A steering motor hangs below a plate between two of these; with three motors, the base takes six a year. From the plate's underside and the middle of the part's length, two M4 screws come down 12 mm either side, and a motor plate 76 mm long, which slides lengthwise before it is locked, sits 48 mm lower on two M4 screws 26 mm either side; all four lie in a plane 34 mm from the drive's middle plane, and a belt runs past inside at 27 mm. The belt pulls the motor lengthwise with 130 N, shared by the pair, 39.5 mm below the plate, and the motor weighs about half a kilogram.

Each side takes 65 N at 39.5 mm, or 2.6 N m. Across the upper screws' 24 mm spacing that is just over 100 N, so a plain block will do.

I make it 76 mm long, to support the motor plate over its full length once it is locked, and 48 mm high. A thickness of 8 mm leaves 2 mm of metal on each side of an M4 thread and puts the inner face 30 mm from the middle plane, 3 mm clear of the belt.

The threads are 12 mm deep in the upper and lower edges. Two separate blocks leave the ends open for the belt and need no deep pocket. They are milled square from 6061-T6, then drilled and tapped on edge in a jig. The blocks are symmetrical, so either fits on either side.

The part in FreeCAD (millimetres):

```python
"""Bracket side. z = 0 is the lower edge, on the motor plate; the underside of the plate above is at z = BRACKET_H."""

import math
import FreeCAD as App
import Part
from FreeCAD import Vector

PITCH = {2.5: 0.45, 3: 0.5, 4: 0.7, 5: 0.8, 6: 1, 8: 1.25, 20: 1}  # ISO threads; M20 is fine
DRILL_POINT = 118
BRACKET_L = 76
BRACKET_H = 48
BRACKET_T = 8
BRACKET_TOP_PITCH, BRACKET_FOOT_PITCH = 24, 52
BRACKET_THREAD = 12


def tap_drill(d):
    return 6.8 if d == 8 else round(d - PITCH[d], 2)


def drill_depth(d, thread):
    """Full-diameter depth of the tap drill under a blind thread."""
    return math.ceil(thread + 2 * PITCH[d])


def drill_point(d):
    return d / 2 / math.tan(math.radians(DRILL_POINT / 2))


def tapped(d, thread):
    """A blind tapped hole, from z = 0 downward."""
    core, deep = tap_drill(d), drill_depth(d, thread)
    point = drill_point(core)
    hole = Part.makeCylinder(d / 2, thread, Vector(0, 0, -thread))
    drill = Part.makeCylinder(core / 2, deep - thread, Vector(0, 0, -deep))
    tip = Part.makeCone(0, core / 2, point, Vector(0, 0, -deep - point))
    return hole.fuse(drill).fuse(tip)


side = Part.makeBox(BRACKET_L, BRACKET_T, BRACKET_H, Vector(-BRACKET_L / 2, -BRACKET_T / 2, 0))
top_hole = tapped(4, BRACKET_THREAD)
foot_hole = top_hole.rotated(Vector(0, 0, 0), Vector(1, 0, 0), 180)
for k in (-1, 1):
    side = side.cut(top_hole.translated(Vector(k * BRACKET_TOP_PITCH / 2, 0, BRACKET_H)))
    side = side.cut(foot_hole.translated(Vector(k * BRACKET_FOOT_PITCH / 2, 0, 0)))

result = side
Part.show(result)
```
